Two upright walls, 100 high and 15 thick, join a turning flange to the hub plate of a suction frame. When the machine accelerates across the walls, they want to tip, and four of these pieces brace them from outside, two at each wall. Take the corner between wall and plate as datum. The wall has a hole for an M6 screw 38 up, and the plate has one 30 out, both with sunk heads on the far side. Next to the wall's window there are 30 mm of width. The plate runs on for 97 mm. A valve hangs over the toe of one piece: its underside is 32 above the plate, and it begins 39.5 from the wall. The 24 kg frame accelerates at up to 29 m/s², which gives 18 N m at each piece. 96 a year, indoors.

With 18 N m to carry, the screws matter more than the section. Where the piece tips over its toe, only 20 mm from the foot's screw, the moment gives about 900 N, which an M6 holds easily by its preload.

I mill the piece from 15 mm 6061, which fits beside the window and leaves enough metal around a thread in its edge. The foot is 50 long and the back 70 high, so both screws lie well inside their faces. At the foot the stress is only 18,000/6,250 = 3 MPa; the depth is there for stiffness.

The outer edge slopes from 18 high at the toe to the top, where a 5 mm land avoids a sharp tip. Where the valve begins, the edge is 30.1 high, which leaves 1.9 mm below the valve. A toe 20 high would leave only 0.3 mm; milling tolerance and the play of the valve block's screws can use that up. Both threads are 14 deep. They are far enough apart that the drilled holes do not meet.

The part in build123d (millimetres):

```python
"""Pedestal gusset."""

import math
from build123d import *

RIGHT = (1, 0, 0)
FAR = (0, 1, 0)
UP = (0, 0, 1)
CUT = Mode.SUBTRACT
PITCH = {3: 0.5, 4: 0.7, 5: 0.8, 6: 1, 8: 1.25, 10: 1.5}
TAP_DRILL = {3: 2.5, 4: 3.3, 5: 4.2, 6: 5, 8: 6.8, 10: 8.5}
THREAD_DEPTH = {3: 8, 4: 10, 5: 12, 6: 14, 8: 18}
PLATE = 15
GUSSET_L, GUSSET_H, GUSSET_NOSE, GUSSET_BOLT_Z, GUSSET_FOOT_BOLT = 50, 70, 18, 38, 30  # the nose passes under a valve


def facing(at, way, across=None):
    """A place whose z axis points along way."""
    return Plane(origin=at, x_dir=across or (FAR if way[0] else RIGHT), z_dir=way).location


def rounds(points, way, d, length, mode=Mode.ADD):
    with Locations(*(facing(p, way) for p in points)):
        Cylinder(d / 2, length, align=(Align.CENTER, Align.CENTER, Align.MIN), mode=mode)


def coned(points, way, d, angle=90):
    with Locations(*(facing(p, way) for p in points)):
        Cone(d / 2, 0, d / 2 / math.tan(math.radians(angle / 2)), align=(Align.CENTER, Align.CENTER, Align.MIN), mode=CUT)


def drilled(points, way, d, depth, blind=False):
    rounds(points, way, d, depth, CUT)
    if blind:
        coned([Vector(p) + Vector(way) * depth for p in points], way, d, 118)


def tapped(points, way, m, through=None, depth=None):
    """Threads at the major diameter; a blind one has its tap drill three pitches deeper."""
    depth = through or depth or THREAD_DEPTH[m]
    drilled(points, way, m, depth)
    if not through:
        drilled(points, way, TAP_DRILL[m], depth + 3 * PITCH[m], blind=True)


with BuildPart() as gusset:
    with BuildSketch(Plane.YZ):
        Polygon((0, 0), (GUSSET_L, 0), (GUSSET_L, GUSSET_NOSE), (5, GUSSET_H), (0, GUSSET_H), align=None)
    extrude(amount=PLATE / 2, both=True)
    tapped([(0, 0, GUSSET_BOLT_Z)], FAR, 6)
    tapped([(0, GUSSET_FOOT_BOLT, 0)], UP, 6)

result = gusset.part
```
